- Passes the thrust of a lift cylinder's rod into the crossmember on top of a truck's mast, and lets the rod rock.
- Datum: the rod's axis and the crossmember's flat underside.
- The crossmember is 25 mm thick with a hole of 28 on the axis. Its edges lie 43 in front of the axis and 61 outboard.
- A mast channel's front face stands 26 behind the axis.
- The rod ends in a ball of 16 mm radius, with an M12 screw up its middle. Rod and screw must be able to rock 2° each way.
- The screw's cushion, 24 in diameter with a 12.5 bore, rests on the pad's upper face inside the crossmember's hole.
- Thrust: 17.6 kN at the relief valve's setting. 600 a year.

A ball centres itself in a cone, so the pad is a plate with a countersink. It is laser cut from 15 mm S355, and the seat is sunk in a jig.

The 90° countersink opens to 26. The ball touches it on a circle of 22.6, clear of both its edge and the hole. That hole is 15: the M12 screw can lean about 3° in it, and the cushion above still has a face to rest on.

The contact circle is smaller than the crossmember's hole of 28, so the pad carries the thrust across the gap in shear. On a 25 mm circle through 15 of plate that is 15 N/mm².

The outline is 62 x 116, welded on. It stays 3 inside the crossmember's front and outer edges and 4 clear of the channel.

The part in build123d (millimetres):

```python
"""Rod pad. Drawn about the rod: x runs to the rear, z up from the pad's lower face. The crossmember's underside is at z = 15."""

from build123d import *

ROD_PAD = (356, 418, 116)
ROD_PAD_T = 15
ROD_SEAT = (15, 26)
RAM_AT = (396, 320)
CUT = Mode.SUBTRACT


def outline(*corners):
    """A flat outline through corners; a third number rounds that corner."""
    with BuildSketch() as sketch:
        Polygon(*[c[:2] for c in corners], align=None)
        for x, y, *radius in corners:
            if radius:
                fillet(sketch.vertices().sort_by_distance((x, y, 0))[0], radius[0])
    return sketch.sketch


def frame(x0, x1, y0, y1, r=0):
    return outline(*[(x, y, r)[:3 if r else 2] for x, y in ((x0, y0), (x1, y0), (x1, y1), (x0, y1))])


def pad(sketch, low, high, mode=Mode.ADD, plane=Plane.XY):
    """Extrudes a sketch between two offsets of a plane."""
    extrude(plane.offset(low) * sketch, high - low, dir=plane.z_dir, mode=mode)


def rounds(d, points, low, high, mode=Mode.ADD, plane=Plane.XY):
    with BuildSketch() as sketch:
        with Locations(*points):
            Circle(d / 2)
    pad(sketch.sketch, low, high, mode, plane)


def holes(d, points, low=-2000, high=2000, plane=Plane.XY):
    rounds(d, points, low, high, CUT, plane)


def spin(profile, mode=Mode.ADD, plane=Plane.XY):
    """Revolves (radius, height) corners about a plane's normal."""
    revolve(plane.location * (Plane.XZ * outline(*profile)), Axis(plane.origin, plane.z_dir), mode=mode)


(front, rear, wide), (hole, seat) = ROD_PAD, ROD_SEAT
with BuildPart() as plate:
    pad(frame(front - RAM_AT[0], rear - RAM_AT[0], -wide / 2, wide / 2, 8), 0, ROD_PAD_T)
    holes(hole, [(0, 0)])
    spin([(0, 0), (seat / 2, 0), (0, seat / 2)], CUT)

result = plate.part
```
